A swing arm carries one bogie of a tracked robot, and this is one of its two cheeks, which stand 20 mm apart with a welded core between them. From the bogie's pivot, x toward the robot's middle and z up in mm, the hull pivot lies at (-120, 85) and the damper's 10 mm pin at (-78, 34). Tubes of 28 diameter pass through both cheeks at the two pivots.

The bogie's 22 mm centre axle crosses the cheek 40 below the bogie's pivot. It may rock from 26 degrees toward the hull pivot to 2 degrees the other way, and must be stopped there. A spring of 58 diameter and its seat start 46 up the damper, which points at (72, 148) at rest and turns 21 degrees against the arm. At full travel the bogie pushes up with 2,400 N and the damper pushes back with 5,600 N. 200 a year.

All the interfaces lie in one plane, so the cheek is a flat profile, cut by laser from 5 mm S355, which also welds well to core and tubes.

Its outline is a band round the pivots, the axle's path and the damper pin. The curved slot is 24 mm wide, 1 mm clear of the axle on each side, and its ends are the rocking stops. No separate stop is needed, and at least 8 mm of steel stay around it.

The spring is wider than the gap between the cheeks, so the back is hollowed to a radius of 38.5 mm. That leaves a neck about 45 mm deep. With half the bogie's load at 64 mm, it sees 1,200 x 64 / 1,690 = 45 MPa, without counting the core. The damper pin presses its 10.2 mm hole with 2,800 / (10 x 5) = 56 MPa.

The tube holes are 28.3 mm, so the tubes slip in for welding.

The part in CadQuery (millimetres):

```python
"""Arm plate."""

import math
import cadquery as cq

BELT_T = 8
TREAD_H = 4
WHEEL_R = 48
WHEEL_Z = TREAD_H + BELT_T + WHEEL_R
APEX_Z = 100
PIVOT = (-120, 185)
DAMPER_FOOT = (-78, 134)
ARM_RELIEF = (-22, 155, 38.5)
ARM_T = 5
ROCK = (-26, 2)
ARM_PIVOT_R = 22
ARM_APEX_R = 21
ARM_BELLY_R = 30
EYE_PIN_HOLE = 10.2
BOSS_D = 28
CENTRE_AXLE_D = 22


def wrap(circles):
    """Ends of each straight of a band round circles (x, y, r), listed clockwise."""
    runs = []
    for (x0, y0, r0), (x1, y1, r1) in zip(circles, circles[1:] + circles[:1]):
        angle = math.atan2(y1 - y0, x1 - x0) + math.acos((r0 - r1) / math.hypot(x1 - x0, y1 - y0))
        c, s = math.cos(angle), math.sin(angle)
        runs.append(((x0 + r0 * c, y0 + r0 * s), (x1 + r1 * c, y1 + r1 * s)))
    return runs


def band(circles):
    """The outline of that band, on XZ."""
    runs = wrap(circles)
    outline = cq.Workplane("XZ").moveTo(*runs[0][0])
    for (_, end), (following, _) in zip(runs, runs[1:] + runs[:1]):
        outline = outline.lineTo(*end).tangentArcPoint(following, relative=False)
    return outline.close()


def turned_by(point, angle, centre=(0, 0)):
    c, s, x, y = math.cos(math.radians(angle)), math.sin(math.radians(angle)), point[0] - centre[0], point[1] - centre[1]
    return centre[0] + x * c - y * s, centre[1] + x * s + y * c


def make_arm_plate():
    """One cheek of a swing arm. The bogie's centre axle runs in its curved slot, whose ends limit the rocking. Its back is hollowed for the spring. The origin lies on the ground, 100 below the bogie's pivot."""
    apex, play = (0, APEX_Z), 1
    margin = math.degrees(play / (APEX_Z - WHEEL_Z))
    last, first = ROCK[1] - margin, ROCK[0] + margin
    ends = [turned_by((0, WHEEL_Z), angle, apex) for angle in (last, first)]
    slot_r = CENTRE_AXLE_D / 2 + play
    outer, inner = (
        [turned_by((0, z), angle, apex) for angle in (first, (first + last) / 2, last)]
        for z in (WHEEL_Z - slot_r, WHEEL_Z + slot_r)
    )
    return (
        band([(*PIVOT, ARM_PIVOT_R), *((*spot, ARM_APEX_R) for spot in (apex, *ends)), (*DAMPER_FOOT, ARM_BELLY_R)])
        .extrude(ARM_T / 2, both=True)
        .moveTo(*ARM_RELIEF[:2])
        .circle(ARM_RELIEF[2])
        .cutBlind(ARM_T, both=True)
        .pushPoints([PIVOT, apex])
        .circle(BOSS_D / 2 + 0.15)
        .cutBlind(ARM_T, both=True)
        .moveTo(*DAMPER_FOOT)
        .circle(EYE_PIN_HOLE / 2)
        .cutBlind(ARM_T, both=True)
        .moveTo(*outer[0])
        .threePointArc(outer[1], outer[2])
        .tangentArcPoint(inner[2], relative=False)
        .threePointArc(inner[1], inner[0])
        .tangentArcPoint(outer[0], relative=False)
        .close()
        .cutBlind(ARM_T, both=True)
    )


result = make_arm_plate()
```
